A motor or a hand lever turns the shaft of a 10 kV switch through this gear, with up to 80 N·m, until a spring takes over and throws the shaft as much as 32° ahead, in either direction; the gear must not hold it back. The shaft is 25 mm thick with a flat 10.5 mm from its axis. Measured along it from the face of an index cam, a disc on the same shaft begins at 49.7 mm and has 0.3 mm of end play away from the cam, a crank pin on that disc reaches back to 39.7 mm at a radius of 48 mm, and the driving gear (module 2, 36 teeth, 90 mm between axes) lies from 10 to 30 mm. The drive stands unattended in an outdoor kiosk, and 400 gears are needed a year.

The gear has to drive the shaft and also let it run ahead, so the lost motion is built into the bore. Instead of one flat, the 25.04 mm bore has a ridge with two flanks, between which the shaft's flat turns 35°. That is 3° more than the spring needs.

A centre distance of 90 mm with 36 teeth of module 2 gives 54 teeth here. They are hobbed, 20 mm wide, and carry 80/0.054 = 1,480 N.

The ridge is loaded harder. Each flank bears from 3.3 to 6.8 mm off centre, so the force is about 80,000/5 = 16 kN. The hub is 49.7 mm long and spreads it over 174 mm², at 92 MPa. The flanks meet the shaft anew at every operation, so the gear is 42CrMo4, nitrided after broaching and hobbing.

The hub is 33 mm across and fills the space between cam and disc, so it also spaces them. The disc's 0.3 mm of end play leaves the hub free to turn between them. The teeth end at 30 mm, 9.7 mm clear of the crank pin.

The part in CadQuery (millimetres):

```python
"""Main gear. The cam's face lies at y = -30, and the brief's distances run from there toward -y."""

import math
import cadquery as cq


def polar(radius, degrees, about=(0, 0)):
    return about[0] + radius * math.cos(math.radians(degrees)), about[1] + radius * math.sin(math.radians(degrees))


SIDES = (-1, 1)
PIVOT_PLAY = 0.3
JOURNAL = 25
FRONT_PLATE_Y = -90
STAR_Y = -20
STAR_T = 10
GEAR_Y = -40
GEAR_W = 20
MODULE_M = 2
WHEEL_TEETH = 54
SHAFT_FLAT = 10.5
HUB_D = 33
GEAR_BORE = (JOURNAL + 0.04, SHAFT_FLAT + 0.02)
GEAR_PLAY = 35  # degrees that the main shaft turns freely in its gear: past the crest the cam flies its 28 or 32 ahead of motor and lever
GATE_Y = FRONT_PLATE_Y + PIVOT_PLAY
GATE_T = 10


def flatted_bore(d, flat, start, end, play):
    """The flat is a ridge of two flanks, between which the shaft turns so many degrees."""
    ridge = polar(flat / math.cos(math.radians(play / 2)), -play / 2)
    plane = cq.Workplane("XZ", origin=(0, end, 0))
    flanks = plane.polyline([polar(d, 90 - play, ridge), ridge, polar(d, -90, ridge)]).close().extrude(end - start)
    return plane.circle(d / 2).extrude(end - start).cut(flanks)


def spur_gear(teeth, first):
    """Involute teeth of 20 degrees with 0.1 of backlash each; one points along the angle first."""
    pitch = MODULE_M * teeth / 2
    base, root, tip = pitch * math.cos(math.radians(20)), pitch - 1.25 * MODULE_M, pitch + MODULE_M

    def involute(r):
        return math.tan(math.acos(base / r)) - math.acos(base / r)

    def spot(k, s, r):
        half = (math.pi * MODULE_M / 4 - 0.05) / pitch + involute(pitch) - involute(r)
        return polar(r, first + 360 * k / teeth + s * math.degrees(half))

    low, high = SIDES
    profile = cq.Workplane("XZ", origin=(0, GEAR_Y, 0)).moveTo(*spot(0, low, root))
    for k in range(teeth):
        if k:
            profile = profile.lineTo(*spot(k, low, root))
        profile = (
            profile.threePointArc(spot(k, low, pitch), spot(k, low, tip))
            .lineTo(*spot(k, high, tip))
            .threePointArc(spot(k, high, pitch), spot(k, high, root))
        )
    return profile.close().extrude(GEAR_W)


hub = (
    cq.Workplane("XZ", origin=(0, STAR_Y - STAR_T, 0))
    .circle(HUB_D / 2)
    .extrude(STAR_Y - STAR_T - (GATE_Y + GATE_T))
)

result = (
    spur_gear(WHEEL_TEETH, 0)
    .union(hub)
    .cut(flatted_bore(*GEAR_BORE, FRONT_PLATE_Y, 0, GEAR_PLAY))
)
```
